On top of a round cleaning robot, a removable cover hides the dust bin and waste tank, and the owner opens it to rinse them. From the robot's centre, with the flat deck as zero height: the recess has a radius of 164.7 mm at the deck, and the robot's top is 3.6 mm up. A fixed panel, 2.4 mm thick and 160 in radius, fills the front and ends 42.4 mm ahead of centre. The waste tank's lid lies 0.6 below the deck, the bin's 2.6. Four pockets, 9.4 mm across and 3.2 deep, lie at ±112, 20 ahead, and at ±120, 54 behind. Each has a 6 mm magnet with its top 3.0 below the deck. Finger openings at both sides run from radius 156 to 164.5, and from 21° to 42° behind the crosswise line through the robot's centre. Under each, at 28°, a rib from radius 150 outward carries a screw post of the robot's shell. The deck's hole for the waste tank reaches 109.4 out to one side. Plan for 60,000 a year.

The cover should look like one disc with the fixed panel, so it takes the same 160 mm radius and 2.4 mm thickness, with a 0.6 mm chamfer round its edge. It ends 41.6 mm ahead of centre, which leaves a 0.8 mm seam. ABS, injection moulded, suits a light cover that lies on the deck.

Under it are four bosses, 9 mm across and 3 mm deep, each filled by a 6 × 3 mm magnet. They drop into the deck's pockets with 0.2 mm to spare all round, so they locate the cover. Each magnet then meets the one below face to face, which gives the most hold for its size.

The underside has no other ribs, because the waste tank's lid lies only 0.6 mm under the deck. To open it, a finger goes down a side opening and catches the edge. A full disc would leave only 4.5 mm of the opening free, which takes a fingernail but no fingertip. So a notch 25 mm wide cuts the edge back to 152 mm from the robot's centre at each opening, centred 35° behind the crosswise line. That gives the finger 12.5 mm.

The deck now reaches out to 156 mm, so it would lie right under the notched edge and leave nothing to catch. Its designer is asked to take each opening in to 148 mm from the centre, over the same 25 mm, so that 4 mm of the cover's edge overhangs it. The wider opening passes over 4 mm behind the screw post, whose rib must stay joined to the deck, and leaves over 4 mm of deck beside the waste tank's hole. The force to lift it is to be tested.

The model, in CadQuery:

```python
"""Top lid. z = 0 is the floor under the robot: the deck's top is at z = 101.4, and DECK_Z is its underside. The front is toward -y."""

import cadquery as cq

WALL = 2.4
FAR = 700
TOP_R = 160
TOP_Z = 103.8
TOP_SEAM_Y = -42
DECK_Z = 99
LID_MAGNETS = [(112, -20), (120, 54)]
FINGER_R, FINGER_W, FINGER_ANGLE = 152, 25, 35  # the notches over the deck's finger openings: distance from the centre, width, and angle behind the crosswise line
SIDES = (1, -1)


def both(*points):
    """The points and their mirror images across x = 0."""
    return [(side * x, y) for x, y in points for side in SIDES]


under = DECK_Z + WALL

lid = cq.Workplane("XY", origin=(0, 0, under)).circle(TOP_R).extrude(TOP_Z - under)

notch = (
    cq.Workplane("XY", origin=(FINGER_R, 0, under - 1))
    .box(FAR - FINGER_R, FINGER_W, TOP_Z - under + 2, centered=(False, True, False))
    .edges("|Z")
    .fillet(5)
)
for a in (FINGER_ANGLE, 180 - FINGER_ANGLE):
    lid = lid.cut(notch.rotate((0, 0, 0), (0, 0, 1), a))  # room for a fingertip

lid = lid.faces(">Z").edges().chamfer(0.6)

ahead = cq.Workplane("XY", origin=(0, TOP_SEAM_Y + 0.4 - FAR, 0)).box(
    2 * FAR, FAR, 200, centered=(True, False, False)
)
lid = lid.cut(ahead)

magnet_rings = (
    cq.Workplane("XY", origin=(0, 0, under))
    .pushPoints(both(*LID_MAGNETS))
    .circle(9 / 2)
    .circle(6.1 / 2)
    .extrude(-3)
)

result = lid.union(magnet_rings)
```
